We need the cover of a greased gearbox that also carries its upper bearings. Take the spindle axis and the case rim as datum (z 0, up positive).

What meets it:
- case rim, a 1.4 wall round rooms 24.2 across at the spindle, 22.2 at the turning shaft, 19.2 and 14.2 at the fixed pins and 7.2 at the pulley's pin, and round bays 8.8 wide for the motor's pinion (x 32.1 to 39.7) and 20.5 wide for the motor (x 41.1 to 66.5)
- spindle journal 2.5, up to z 2.7, at (0, 0)
- turning shaft, journal 2.8, at (7, −11.4), about 280 rpm, lower bearing at z −7.1; its pulley too has a belt pull of 10 N at z 5.7
- fixed 2 mm pins, tops at z 2.1, at (19.4, −11.4) and (28.3, −5.2); their gears end at z −0.2 and may float 0.1, and the second pin's, a bevel gear, pushes upward
- a pulley's pin at (−7, −11.4): 2 mm tip down to z −3, shoulder at z 1.5, belt pull 10 N at z 5.7
- motor, 20.1 wide and 25 long from x 41.2, y −5.2, top z 2.65
- case bosses at (−9.5, 11), (3, −25.5), (58, 8.5), and chassis posts at (−21, −10), (25, 9), tops z 0, all with 1.75 pilots

Pulleys 15 across turn from z 1.6 up, and a belt crosses over the motor with its underside at z 4.95. A circuit board over the spindle wants a rest at z 5. Yearly need: 200,000.

This lid holds five shafts and pins, and two of them turn, so it is acetal, from a two-part mould without slides. The plate is 1.5 mm thick, which puts its top at the pin's shoulder and 0.1 mm under the pulleys.

The spindle runs in a 2.7 mm bore inside a tube that rises to z 5 and props the board. The 2.8 mm journal has a 3.0 mm bore. Its belt loads this bore with 10 × 12.8 / 7.85 = 16 N, or 3.9 MPa over the plate's 1.5 mm. At 280 rpm that makes 0.16 MPa m/s, more than the 0.1 or so that dry acetal stands, so the bore needs its share of the grease. Over the fixed pins, pads reach down to z −0.1 and leave the gears their 0.1 mm of float; small caps above them close over the pin ends.

The belt tries to tilt the pulley's pin. Its boss therefore hangs 3 mm below the rim and gives 4.5 mm of 1.97 mm press bore. At 10 N the edge pressure is about 11 MPa, which acetal bears.

A raised roof covers the motor, and stays 0.9 mm under the belt. Three screws close the case, and two ears 8 mm wide hold the whole gearbox to the chassis.

CAD program (CadQuery, mm):

```python
"""Gear lid. The case rim, z 0 in the brief, lies at z 40.5 here; x and y are the brief's."""

import math
import cadquery as cq

DRAFT = 1
THIN = 1.4
PLAY, GRIP = 0.2, 0.06  # a running bore is wider, and a pressed bore narrower, than its shaft
SMALL_HOLE = 2.5
SMALL_BOSS = 4.8
SHAFT = 3
PIN = 2
SEAT = 2.5
ROOF_TOP = 32.6
MODULE = 0.5
CLOSER = PLAY / 2  # the shafts stand closer than the pitch circles ask, since the play of their bores parts the gears
BEVEL_WHEEL = 24
PINION, SECOND, THIRD, OUTPUT, TWIN = 10, 34, 40, 44, 28
GEAR_Z = 34.1
GEAR_H = 6.2
HIGH = 3.4
CASE_TOP = 40.5
CASE_LID = 42
THIRD_AT = cq.Vector(TWIN * MODULE / 2, -math.sqrt(((PINION + OUTPUT) * MODULE / 2 - CLOSER) ** 2 - (TWIN * MODULE / 2) ** 2))
TWIN_AT = cq.Vector(-THIRD_AT.x, THIRD_AT.y)
SECOND_AT = THIRD_AT + cq.Vector((PINION + THIRD) * MODULE / 2 - CLOSER, 0)
FIRST_AT = SECOND_AT + cq.Vector(math.cos(math.radians(35)), math.sin(math.radians(35))) * ((PINION + SECOND) * MODULE / 2 - CLOSER)
APEX_X, APEX_GAP, END_PLAY = FIRST_AT.x - CLOSER, 13, 0.1  # END_PLAY is the gears' float under the lid's pads
MOTOR_X, MOTOR_Y, MOTOR_Z = APEX_X + APEX_GAP, FIRST_AT.y, 35.6
CASE_SCREWS, CASE_EARS, EAR_ROOTS = [(-9.5, 11), (3, -25.5), (58, 8.5)], [(-21, -10), (25, 9)], [(-8.4, -4), (27, -1)]
PULLEY_JOURNAL = 2.8
GEAR_PIN_L = 10
DRIVE_D = 20.1
DRIVE_FLATS = 15.1
DRIVE_L = 25
BOARD_Z = 45.5


def lean(height, angle=DRAFT):
    return abs(height) * math.tan(math.radians(angle))


def section(at, *points):
    """A half section in (r, z), revolved about the upright axis through at."""
    return cq.Workplane("XZ", origin=(at.x, at.y, 0)).polyline(points).close().revolve(360, (0, 0, 0), (0, 1, 0))


def oblong(x0, x1, y0, y1, r):
    return cq.Sketch().push([((x0 + x1) / 2, (y0 + y1) / 2)]).rect(x1 - x0, y1 - y0).reset().vertices().fillet(r).reset()


def slab(plan, root, tip, angle=DRAFT):
    """A drafted extrusion: the plan lies at the height root, and narrows toward tip."""
    return cq.Workplane("XY", origin=(0, 0, root)).placeSketch(plan).extrude(tip - root, taper=angle)


def peg(at, d, root, tip):
    """A drafted boss, d across at its tip."""
    return section(at, (0, root), (d / 2 + lean(tip - root), root), (d / 2, tip), (0, tip))


def hole(at, d, mouth, end, lead=0.3):
    """A hole, d across, with a lead-in chamfer at the height mouth."""
    way = math.copysign(lead, end - mouth)
    rim = [(d / 2 + lead, mouth), (d / 2, mouth + way)] if lead else [(d / 2, mouth)]
    return section(at, (0, mouth), *rim, (d / 2, end), (0, end))


def case_lobes(grow):
    """Centre and diameter of the room round each gear, and round the boss of the pulley's pin."""
    return [(at, MODULE * (teeth + 4) + 2 * grow) for at, teeth in ((cq.Vector(), OUTPUT), (THIRD_AT, THIRD), (SECOND_AT, SECOND), (FIRST_AT, BEVEL_WHEEL), (TWIN_AT, PINION))]


def motor_bay(grow):
    return oblong(MOTOR_X - 0.1 - grow, MOTOR_X + DRIVE_L + 0.3 + grow, MOTOR_Y - DRIVE_D / 2 - 0.2 - grow, MOTOR_Y + DRIVE_D / 2 + 0.2 + grow, 0.5 + grow)


def pinion_bay(grow):
    return oblong(FIRST_AT.x + 3.8 - grow, MOTOR_X - 0.1 - THIN + grow, MOTOR_Y - 4.4 - grow, MOTOR_Y + 4.4 + grow, 0.5 + grow)


roof, pin_top = MOTOR_Z + DRIVE_FLATS / 2, ROOF_TOP + GEAR_PIN_L + 0.1
plate = CASE_LID - CASE_TOP

lid = cq.Workplane("XY", origin=(0, 0, CASE_TOP)).placeSketch(pinion_bay(THIN)).extrude(plate)
for at, d in case_lobes(THIN + 0.15):
    lid = lid.union(cq.Workplane("XY", origin=(at.x, at.y, CASE_TOP)).circle(d / 2).extrude(plate))
for x, y in CASE_SCREWS:
    lid = lid.union(cq.Workplane("XY", origin=(x, y, CASE_TOP)).circle(SMALL_BOSS / 2 + 0.15).extrude(plate))
for (x0, y0), (x1, y1) in zip(CASE_EARS, EAR_ROOTS):
    lid = lid.union(
        cq.Workplane("XY", origin=((x0 + x1) / 2, (y0 + y1) / 2, CASE_TOP))
        .slot2D(math.hypot(x1 - x0, y1 - y0) + 8, 8, math.degrees(math.atan2(y1 - y0, x1 - x0)))
        .extrude(plate)
    )

lid = lid.union(slab(motor_bay(THIN), CASE_TOP, roof + THIN))
lid = lid.cut(slab(motor_bay(0), CASE_TOP, roof))

lid = lid.union(peg(cq.Vector(), SHAFT + 2.8, CASE_LID, BOARD_Z))  # bearing of the spindle, and a rest for the board
lid = lid.cut(hole(cq.Vector(), SEAT + PLAY, CASE_TOP, BOARD_Z))

for at in (FIRST_AT, SECOND_AT):  # pads limit the gears' float, and take the bevel gear's thrust
    lid = lid.union(peg(at, PIN + 2.6, CASE_LID, pin_top + 1.2))
    lid = lid.union(peg(at, PIN + 2.6, CASE_TOP, GEAR_Z + GEAR_H + END_PLAY))
    lid = lid.cut(hole(at, PIN + 0.03, GEAR_Z + GEAR_H + END_PLAY, pin_top))

lid = lid.cut(hole(THIRD_AT, PULLEY_JOURNAL + PLAY, CASE_TOP, CASE_LID, 0.15))

lid = lid.union(peg(TWIN_AT, PIN + 2.8, CASE_TOP, GEAR_Z + HIGH))
lid = lid.cut(hole(TWIN_AT, PIN - GRIP / 2, CASE_LID, GEAR_Z + HIGH, 0.15))

for x, y in CASE_SCREWS + CASE_EARS:
    lid = lid.cut(hole(cq.Vector(x, y), SMALL_HOLE, CASE_LID, CASE_TOP, 0))

result = lid
```
